Datum: the floor under the load axle. X forward, Z up, in mm.
- Job: closes the top of a forklift's leg and covers its load wheel.
- Wheel: diameter 290, axis at X 0, Z 145.
- It lies between two upright plates 85 apart, whose upper edges will be cut to follow it. The inner one ends at X 75. Behind the wheel they are 365 high, and from X -628 back the outer one rises into the truck's body.
- At X -1,215 the inner plate steps up into the truck's body.
- The axle stands in the inner plate and carries up to 25.5 kN. The wheel's middle is 53 outboard of that plate, so the leg tends to twist.
- Feet and dropped goods land on it.
- Racking stands at X 240; stay behind X 200.
- Indoor use.
- 400 a year.

A cover that also ties the two plates together is worth more than a loose guard, because the offset wheel twists the leg. So this is one strip of 10 mm S355, 85 wide, welded between them. In front of X 75 only the outer plate holds it. Even without that weld, a foot's 1 kN on the tip, 73 further on, would bend the strip with only 52 MPa, against a yield of 355.

It is laser-cut and rolled. The flat part runs at Z 365 from X -1,213, 2 short of that step, to X -20. From there it bends down through 75° over the front of the tyre, with a radius of 160 inside, and ends in a short straight.

The closest point to the tyre is the lower front edge. It lies 158 from the wheel's axis, which leaves 13 to the 145 radius. Over the top of the wheel the gap is about 65. The front end reaches X 148, well behind the limit. A single large bend needs no joint over the wheel, and no tool beyond the rolls.

CAD program (FreeCAD, mm):

```python
"""Leg top. Its Y 0 lies midway between the two plates."""

import math
import FreeCAD as App
import Part
from FreeCAD import Vector

CHANNEL_W = 60
SIDE_Y, SIDE_T = 635, 15
INSIDE_Y = SIDE_Y - SIDE_T
LEG_TOP = 365
LEG_TOP_T = 10
LEG_T = 25
RAIL_Y = 450  # from the truck's middle to the rail on the inner plate; 900 between the legs
LEG_Y = RAIL_Y + CHANNEL_W
FENDER_X = -20
FENDER_R = 170
FENDER_ANGLE = 75
BAY_REAR = -1215
AXLE_Y = LEG_Y + LEG_T


def polar(radius, angle, about):
    """The point at radius and angle from about, in the XZ plane."""
    return about + Vector(radius * math.cos(math.radians(angle)), 0, radius * math.sin(math.radians(angle)))


width = INSIDE_Y - AXLE_Y
center = Vector(FENDER_X, -width / 2, LEG_TOP - FENDER_R)
bend_end = 90 - FENDER_ANGLE

# Each face of the sheet: rear end, start, middle and end of the bend, tip
outer, inner = [], []
for points, radius in ((outer, FENDER_R), (inner, FENDER_R - LEG_TOP_T)):
    points.append(Vector(BAY_REAR + 2, center.y, center.z + radius))
    points.extend(polar(radius, angle, center) for angle in (90, 90 - FENDER_ANGLE / 2, bend_end))
    points.append(polar(15, -FENDER_ANGLE, points[-1]))

profile = Part.Wire([
    Part.LineSegment(outer[0], outer[1]).toShape(),
    Part.Arc(outer[1], outer[2], outer[3]).toShape(),
    Part.LineSegment(outer[3], outer[4]).toShape(),
    Part.LineSegment(outer[4], inner[4]).toShape(),
    Part.LineSegment(inner[4], inner[3]).toShape(),
    Part.Arc(inner[3], inner[2], inner[1]).toShape(),
    Part.LineSegment(inner[1], inner[0]).toShape(),
    Part.LineSegment(inner[0], outer[0]).toShape(),
])
top = Part.Face(profile).extrude(Vector(0, width, 0))

result = top
Part.show(result)
```
